Angles on a rotary table are read where a dial on the handwheel meets a fixed scale. This part is the fixed scale.

1. The dial is 54 mm across, with 120 lines of 2 minutes each, 0.2 mm wide. The reading must be good to 20 seconds.
2. The part sits on a round seat of 40.45 mm diameter. Measured from the seat's shoulder, the seat is 6.5 mm long and the dial's face is at 11.2 mm.
3. Screw heads inside it reach 39.5 mm diameter, and stand out to 9.5 mm.
4. The table is used flat or upright, so the scale must be able to face the operator either way, and then stay put.
5. The shaft's axis can come as low as 29 mm above the machine's bed.
6. It is handled with oily hands. 1,500 a year.

Splitting 2 minutes into 20 seconds takes a vernier of six parts. The dial's lines are 3 degrees apart, so six vernier spaces cover five of them, at 2.5 degrees each. Thirteen lines run six to each side of zero, with every third one longer. One step is a shift of 0.24 mm at the rim, so the lines are cut 0.2 mm wide.

The ring is turned from free-cutting steel, engraved and satin chromed. It has the dial's own 54 mm diameter, so the two scales meet level, and it clears the bed by 2 mm at the lowest position. The lines are open at the edge next to the dial.

The 40.5 mm bore turns on the seat and passes the screw heads. At 10 mm long, the ring can stand 1 mm off the shoulder and 0.2 mm from the dial. A radial M4 set screw, placed over the seat, holds it.

The part in CadQuery (millimetres):

```python
"""Vernier ring. It turns on its round seat and stands off the seat's shoulder: it is set to face the operator, with a feeler's gap to the dial.
Z runs toward the dial from the ring's back face, which stands 1 mm off the shoulder."""

from math import radians, tan
import cadquery as cq

EDGE = 0.5  # usual chamfer
TICK_VEE = 60
TICK_W = 0.2
TICK_SHORT = 2.5
TICK_LONG = 4.8
VERNIER_AT = 113
DIAL_AT = 123
VERNIER_BORE = 40.5
DIAL_D = 54
DIAL_TICKS = 120
VERNIER_PARTS = 6
VERNIER_SCREW_Z = 3.2
VERNIER_SCREW_ANGLE = 21


def ticks(d, marks, z=0, way=1, width=TICK_W):
    """The V-cuts of a scale on diameter d, from the edge at z; each mark is (angle, length)."""
    deep = width / 2 / tan(radians(TICK_VEE / 2))
    vee = [(d / 2 - deep, 0), (d / 2 + deep, -width), (d / 2 + deep, width)]
    return [
        cq.Workplane("XY", origin=(0, 0, z))
        .polyline(vee)
        .close()
        .extrude(way * length)
        .rotate((0, 0, 0), (0, 0, 1), angle)
        for angle, length in marks
    ]


VERNIER_STEP = 360 / DIAL_TICKS * (VERNIER_PARTS - 1) / VERNIER_PARTS
VERNIER_MARKS = [(i * VERNIER_STEP, TICK_SHORT if i % 3 else TICK_LONG) for i in range(-VERNIER_PARTS, VERNIER_PARTS + 1)]
VERNIER_T = DIAL_AT - VERNIER_AT

ring = (
    cq.Workplane("XY")
    .circle(DIAL_D / 2)
    .circle(VERNIER_BORE / 2)
    .extrude(VERNIER_T)
    .faces("<Z")
    .edges(cq.selectors.RadiusNthSelector(-1))
    .chamfer(EDGE)
    .faces(">Z")
    .edges(cq.selectors.RadiusNthSelector(0))
    .chamfer(EDGE)
)

screw_hole = (
    cq.Workplane("YZ", origin=(0, 0, VERNIER_SCREW_Z))
    .circle(4 / 2)
    .extrude(DIAL_D)
    .rotate((0, 0, 0), (0, 0, 1), VERNIER_SCREW_ANGLE)
)
ring = ring.cut(screw_hole)

for tick in ticks(DIAL_D, VERNIER_MARKS, VERNIER_T, -1):
    ring = ring.cut(tick)

result = ring
```
